Design the spindle of a finger-spun top: it is twirled at its upper end, runs on its lower end at up to 3,000 rpm, and must fling loose 10 mm balls outward. Heights are from the lowest point. The top runs on a smooth hollow floor of 600 mm radius, where the balls' centres lie about 5 mm up. A wooden disc, 39 mm across, is slid on from above; it has a 10 mm bore 13.9 mm long, and its flat underside, 16 mm across, must sit at 13 mm and run true. A 100 N pull must not part the two. The top should right itself when it leans, and may stand 68 mm high at most. Children from five handle it indoors, so its coating must be safe to lick. Yearly need: 20,000.

A beech dowel, turned along the grain, gives a true axis in one piece. The tip has a radius of 4 mm, so it rolls under a leaning top and helps to right it; the cone behind it leaves 25° of lean before it touches a flat floor.

Four milled flats make a 10 mm square striker up to 11 mm. Its corners, left on a 13 mm circle, pass the balls' centres at 2.0 m/s at 3,000 rpm. Above it, 2 mm of full round forms the shoulder that carries the disc at 13 mm.

The seat is 9.95 mm thick, which leaves 0.05 mm for glue, and stands 1 mm out of the disc. The joint's 434 mm² carries 100 N at 0.23 MPa. A flare of R18 leads to a 7 mm stem, which passes freely through the bore and ends at 58 mm with a 1.5 mm round. After milling, the spindle is tumbled and lacquered, with the seat left bare.

The model, in CadQuery:

```python
"""Spindle."""

from math import cos, radians, sin, sqrt, tan
import cadquery as cq

disc_d = 39
disc_h = 15
rim_r = 4
bore_d = 10  # glued on the spindle's seat
land_d = 16  # flat under the disc
glue_gap = 0.05
top_h = 58
stem_d = 7
stem_end_r = 1.5
flare_r = 18
collar_h = 1  # the seat stands so far out of the disc
shoulder_z = 13  # carries the disc just above the balls: a low top spins long
shank_d = 13
striker_w = 10  # square whose corners fling the balls
striker_h = 11
tip_r = 4  # blunt, so that the top rights itself down to 900 rpm
tip_angle = 65  # half angle of the cone
rim_x = disc_d / 2 - rim_r
crown_r = (rim_x**2 + (disc_h / 2) ** 2 - rim_r**2) / (disc_h - 2 * rim_r)
crown_drop = crown_r - disc_h / 2
land_z = crown_drop - sqrt(crown_r**2 - (land_d / 2) ** 2)
bore_z = sqrt(crown_r**2 - (bore_d / 2) ** 2) - crown_drop
seat_d = bore_d - glue_gap
collar_z = shoulder_z + bore_z - land_z + collar_h
flare_z = collar_z + sqrt(flare_r**2 - (flare_r - (seat_d - stem_d) / 2) ** 2)
tip_joint = (tip_r * cos(radians(tip_angle)), tip_r * (1 - sin(radians(tip_angle))))
cone_z = tip_joint[1] + (shank_d / 2 - tip_joint[0]) / tan(radians(tip_angle))

spindle = (
    cq.Workplane("XZ")
    .moveTo(0, 0)
    .radiusArc(tip_joint, -tip_r)
    .lineTo(shank_d / 2, cone_z)
    .lineTo(shank_d / 2, shoulder_z)
    .lineTo(seat_d / 2, shoulder_z)
    .lineTo(seat_d / 2, collar_z)
    .radiusArc((stem_d / 2, flare_z), flare_r)
    .lineTo(stem_d / 2, top_h)
    .lineTo(0, top_h)
    .close()
    .revolve(360, (0, 0, 0), (0, 1, 0))
    .edges(">Z")
    .fillet(stem_end_r)
)
around_striker = (
    cq.Workplane("XY")
    .circle(shank_d)
    .rect(striker_w, striker_w)
    .extrude(striker_h)
)

result = spindle.cut(around_striker)
```
